- Pivot for the rear end of a balancing cylinder on a robot's column, fixed at one end only.
- Datum: the column's lug face; outward is positive.
- Lug: cast aluminium, with a 35 mm bore to −72 mm and then an M16 thread 26 mm deep.
- Two needle bearings with 35 mm bores stand side by side from 0 to +86 mm, each 43 mm wide with its washers. Their inner rings must be clamped against the lug.
- The cylinder pulls square to the pin at +43 mm: 27 kN in work, 38 kN if its relief valve opens. It swings through about 25°.
- Both bearings need grease from the free end, which is open to reach.
- Dust, spatter and spray.
- 600 pins yearly.

The pin is a cantilever, so bending at the lug face decides it. 27 kN × 43 mm on a 35 mm round gives about 280 MPa, and 38 kN gives about 390 MPa. I use alloy steel 42CrMo4, quenched and tempered to 32 HRC, with the shank ground to 34.98 mm.

The shank is 156 mm long and enters the lug by 70 mm. That depth keeps the peak pressure on the aluminium near 86 MPa at 27 kN. It ends 2 mm short of the bore's floor, so the 55 mm head clamps the bearing rings before the pin bottoms. An M16 end draws it in, and two 5 mm holes in the head take a pin spanner. Threadlocker keeps the thread from working loose.

A grease nipple feeds a 6 mm bore along the axis, with a 3 mm cross hole at the middle of each bearing. The bore stops 18.5 mm before the lug face, where the bending is greatest.

A groove 4 mm wide and 0.5 mm deep runs round the shank at each cross hole. The cross holes open against the inner rings, and the thread decides which way they face, so on a plain shank a ring's own hole could lie half a turn away, behind a gap of about 0.01 mm. The groove takes the grease round to that hole at any angle. A ring without a hole would still keep the grease from the needles, so I ask the designer who orders the bearings for inner rings with a lubrication hole of about 3 mm in the middle. Bending at the groove nearer the lug is about 150 MPa at 27 kN.

The model, in CadQuery:

```python
"""Rear pin. z = 0 is the face under the head, 86 mm outside the lug face; +z points outward."""

import cadquery as cq

GRIP = 0.02

PIVOT_INNER_W = 43
PIN_D, PIN_THREAD, PIN_TIP, PIN_HEAD_D, PIN_HEAD_H = 35, 16, 24, 55, 8
PIVOT_SOCKET = 70
RELIEF, RELIEF_L = 3, 4  # at the ends of threads: under size, and width
REAR_SHANK = 2 * PIVOT_INNER_W + PIVOT_SOCKET
REAR_OILWAYS = [-PIVOT_INNER_W / 2, -1.5 * PIVOT_INNER_W]
OIL_GROOVE_W, OIL_GROOVE_DEPTH = 4, 0.5  # round the shank at each cross hole: they lead the grease to the hole in the inner ring, wherever that faces


def groove(mouth, floor, middle, width):
    return (
        cq.Workplane("XY", origin=(0, 0, middle - width / 2))
        .circle(mouth / 2 + 2)
        .circle(floor / 2)
        .extrude(width)
    )


head = cq.Workplane("XY").circle(PIN_HEAD_D / 2).extrude(PIN_HEAD_H).edges("%CIRCLE").chamfer(1)
shank = cq.Workplane("XY").circle((PIN_D - GRIP) / 2).extrude(-REAR_SHANK).faces("<Z").edges().chamfer(1)
tip = (
    cq.Workplane("XY", origin=(0, 0, -REAR_SHANK))
    .circle(PIN_THREAD / 2)
    .extrude(-PIN_TIP)
    .faces("<Z")
    .edges()
    .chamfer(1)
)
piece = head.union(shank).union(tip)

piece = piece.cut(groove(PIN_THREAD, PIN_THREAD - RELIEF, -REAR_SHANK - RELIEF_L / 2, RELIEF_L))
for z in REAR_OILWAYS:
    piece = piece.cut(groove(PIN_D, PIN_D - 2 * OIL_GROOVE_DEPTH, z, OIL_GROOVE_W))

# For a pin spanner, for the grease nipple, and from that to the middle of each bearing.
top = (0, 0, PIN_HEAD_H)
piece = (
    piece.faces(">Z").workplane(origin=top).pushPoints([(0, 21), (0, -21)]).hole(5, 5)
    .faces(">Z").workplane(origin=top).hole(8, 9)
    .faces(">Z").workplane(origin=top).hole(7, 11.5)
    .faces(">Z").workplane(origin=top).hole(6, PIN_HEAD_H + 3 - REAR_OILWAYS[-1])
)
oilways = (
    cq.Workplane("XZ")
    .pushPoints([(0, z) for z in REAR_OILWAYS])
    .circle(3 / 2)
    .extrude(-(PIN_D / 2 + 1))
)

result = piece.cut(oilways)
```
